A mower's deck lift turns on pins. The inner end of one pin sits in a folded bracket that stands on a box sill, and pushing the deck up drives the bracket forward. This part has to stop it folding over.

- Datum: the pin's axis, where it meets the sill's face.
- Bracket leg: 4 mm sheet, 36 mm wide, square to the sill, with its front face 40 mm ahead of the datum. The bracket is 41 mm high, and its top bend has an outside radius of 8 mm.
- The sill is flat and runs at least 200 mm forward from the leg.
- Load: 1.4 kN forward at the pin, 39 mm above the sill, when the actuator stalls.
- Welded to its neighbours; exposed to wet grass.
- Quantity: 800 a year.

Alone, the bracket's leg would see 1,400 × 39 / (36 × 4² / 6) = 570 MPa and fold. A plate on edge in front of it turns that bending into its own plane.

I make it 100 mm long and 6 mm thick. At the sill, where the cut corner leaves 95 mm of that length, the same moment then gives about 6 MPa, and the welds are long and lightly loaded. It lies level with the pin, so the push does not twist the leg.

It is 33 mm high at the bracket, which is where the leg's bend begins, and tapers to 8 mm at the far end because the moment falls away. The corner at the leg's foot is cut by 5 mm to clear the bracket's own weld. S235 welds well to both neighbours, and the flat blank comes straight from the laser.

CAD program (build123d, mm):

```python
"""Rear stay.

The origin is at the foot of the leg's front face, level with the pin and 40 mm ahead of the brief's datum.
x runs forward along the sill, y away from it, and z = 0 is the middle of the plate's thickness.
"""

from math import dist
from build123d import *

PLATE = 4
LUG = 6
BODY_X = 466
INNER_X = BODY_X - PLATE
SILL_W = 20
SILL_X = INNER_X - SILL_W
BRACKET_X = 401
STAY_LEN = 100


def outline(*path, on=Plane.XY):
    """A face through corners (u, v) or (u, v, radius). A number between two corners bows that side to its radius."""
    corners = [p for p in path if isinstance(p, tuple)]
    with BuildSketch() as sketch:
        with BuildLine():
            start, bow = corners[0], None
            for step in (*path[1:], corners[0]):
                if not isinstance(step, tuple):
                    bow = step
                    continue
                RadiusArc(start[:2], step[:2], bow) if bow else Line(start[:2], step[:2])
                start, bow = step, None
        make_face()
        for radius in sorted({c[2] for c in corners if len(c) == 3 and c[2]}):
            fillet([v for v in sketch.vertices() if any(c[2:] == (radius,) and dist(c[:2], (v.X, v.Y)) < 1e-4 for c in corners)], radius)
    face = sketch.face()
    return on * (face if face.normal_at().Z > 0 else -face)


length = STAY_LEN
deep = SILL_X - BRACKET_X
toe = 8

wide = deep - 2 * PLATE
with BuildPart() as plate:
    extrude(outline((5, 0), (length, 0), (length, toe), (8, wide), (0, wide), (0, 5)), amount=LUG / 2, both=True)

result = plate.part
```
